- Joins a mower's cutting disc to its motor shaft, at 2,850 rpm and up to 0.35 N m. The disc must run true. Datum: the tip of the shaft, which points down.
- Shaft: 8 mm, with a flat 0.5 mm deep from 3.5 to 12 mm above the tip. The motor's face is 15.5 mm above the tip.
- Disc: plastic, 3 mm thick, with its top face 2.5 mm above the tip. It has a 12.1 mm bore and four M4 × 10 screws from below, on a 13 mm radius.
- A guard with a 40 mm opening is fitted over the hub afterwards.
- Wet grass. 20,000 a year.

Running true decides the process. Bore, pilot and disc seat are turned in one chucking, so they share one axis. 6061 aluminium is light, stands wet grass and takes a thread.

The flange is 36 mm across, as wide a seat as the 40 mm opening lets through with some room. It is 7 mm thick, which is just what an M4 × 10 screw has left after 3 mm of disc. Below it a 12 mm pilot, 2.5 mm long, centres the disc.

An M4 set screw goes in radially at half the flange's height, between two of the disc screws, and bears on the shaft's flat. Since the flat stops short of the tip, the hub can't drop off even if that screw loosens a little. Above, a 16 mm boss lengthens the bore to 14.5 mm and ends 1 mm below the motor.

CAD program (FreeCAD, mm):

```python
"""Disc hub. z runs up toward the motor; the tip of the shaft is at z = 8."""

import math
import FreeCAD as App
import Part
from FreeCAD import Vector

HUB_SCREW_R = 13
DISC_CENTRE = 7.5
HUB_TOP = 22.5
SET_SCREW_Z = 14
SET_SCREW_ANGLE = 45


def polar(r, degrees):
    return r * math.cos(math.radians(degrees)), r * math.sin(math.radians(degrees))


def turned(profile):
    """The profile (r, z) revolved about an upright axis."""
    points = [Vector(r, 0, z) for r, z in profile]
    face = Part.Face(Part.makePolygon(points + points[:1]))
    return face.revolve(Vector(0, 0, 0), Vector(0, 0, 1), 360)


def hub_screws(angle=SET_SCREW_ANGLE):
    """Places of the four disc screws; the angle is counted from the set screw, and keeps them clear of it."""
    return [polar(HUB_SCREW_R, angle + 90 * k) for k in range(4)]


HUB = dict(bore=8, pilot=12, flange=36, boss=16, flange_z=(DISC_CENTRE + 3, DISC_CENTRE + 10), pilot_z=DISC_CENTRE + 0.5, chamfer=0.5)

(low, high), foot, c = HUB["flange_z"], HUB["pilot_z"], HUB["chamfer"]
bore, pilot, flange, boss = (HUB[size] / 2 for size in ("bore", "pilot", "flange", "boss"))
hub = turned([(bore, foot), (pilot - c, foot), (pilot, foot + c), (pilot, low), (flange - c, low), (flange, low + c), (flange, high), (boss, high), (boss, HUB_TOP), (bore, HUB_TOP)])
hub = hub.cut([Part.makeCylinder(2, high - low, Vector(x, y, low)) for x, y in hub_screws()])
hub = hub.cut(Part.makeCylinder(2, 20, Vector(0, 0, SET_SCREW_Z), Vector(1, 0, 0)))

result = hub
Part.show(result)
```
